The lower half of a mast that carries a camera tracker above a measuring cell. Heights are from the deck. At the bottom the post enters a 20 mm foot plate, whose top is at 40 mm, by 16 mm and is welded; the plate's socket will be cut to suit. The plate's M16 bolts, heads 24 mm across, sit on a 200 mm square round the post, and a hexagon key must get at them.

At the top a 6 mm cap plate ends at 1,385 mm. Through it a round tube, 60.3 × 4 mm, reaches 114 mm down inside your post and carries on up to 2,880 mm, where the tracker's boom starts. Seven thin cables run up the middle. The tracker's offset weight makes 50 N m; somebody may bump the top with 200 N. What counts is sway: the cameras measure to hundredths of a millimetre. 40 masts a year.

Sway decides, not strength. If the 60.3 mm tube ran down to the foot, 1 N at boom height would move it about 0.13 mm. A square tube of 70 × 4 mm has 2.6 times its second moment of area, 721,000 against 282,000 mm⁴ with its rounded corners, and brings this down to about 0.06 mm.

The size also suits the joint. Inside, the post measures 62 mm, which leaves the round tube 0.85 mm on each side by nominal sizes. Stock tube as it comes isn't sure to take it: it has a weld bead inside that can stand higher than this, and the tolerances of the two tubes can use up the gap as well. So the bead is ground flush over the top 120 mm, a little past the end of the round tube, and the round tube is tried there before the cap is welded on; if it binds, take another length. Flat sides are easy to weld to foot and cap, and the bolt heads stay well clear.

A 200 N bump at the top gives about 570 N m at the foot and 28 MPa, far below what S235 bears. Apart from the ground bead, the post is a plain length of stock tube, sawn square at 1,355 mm: from 24 mm, inside the foot, to 1,379 mm under the cap.

The model, in OpenSCAD:

```openscad
// Mast post.

$fn = 96;
eps = 0.01;

foot = 20;            // thickness of the foot
pad = 20;
socket = 16;
post = [70, 4, 1385]; // width, wall, level of the top
mast_cap = 6;

module rounded_square(wide, high, r) {
    offset(r = r)
        square([wide - 2 * r, high - 2 * r], center = true);
}

// A tube along z from level a to level b
module box_tube(wide, high, wall, a, b) {
    translate([0, 0, a])
        difference() {
            linear_extrude(height = b - a)
                rounded_square(wide, high, 2 * wall);
            translate([0, 0, -eps])
                linear_extrude(height = b - a + 2 * eps)
                    rounded_square(wide - 2 * wall, high - 2 * wall, wall);
        }
}

// Stock tube: its inside weld bead is ground flush over the top 120, and the round tube tried there before the cap is welded on
box_tube(post[0], post[0], post[1], pad + foot - socket, post[2] - mast_cap);
```
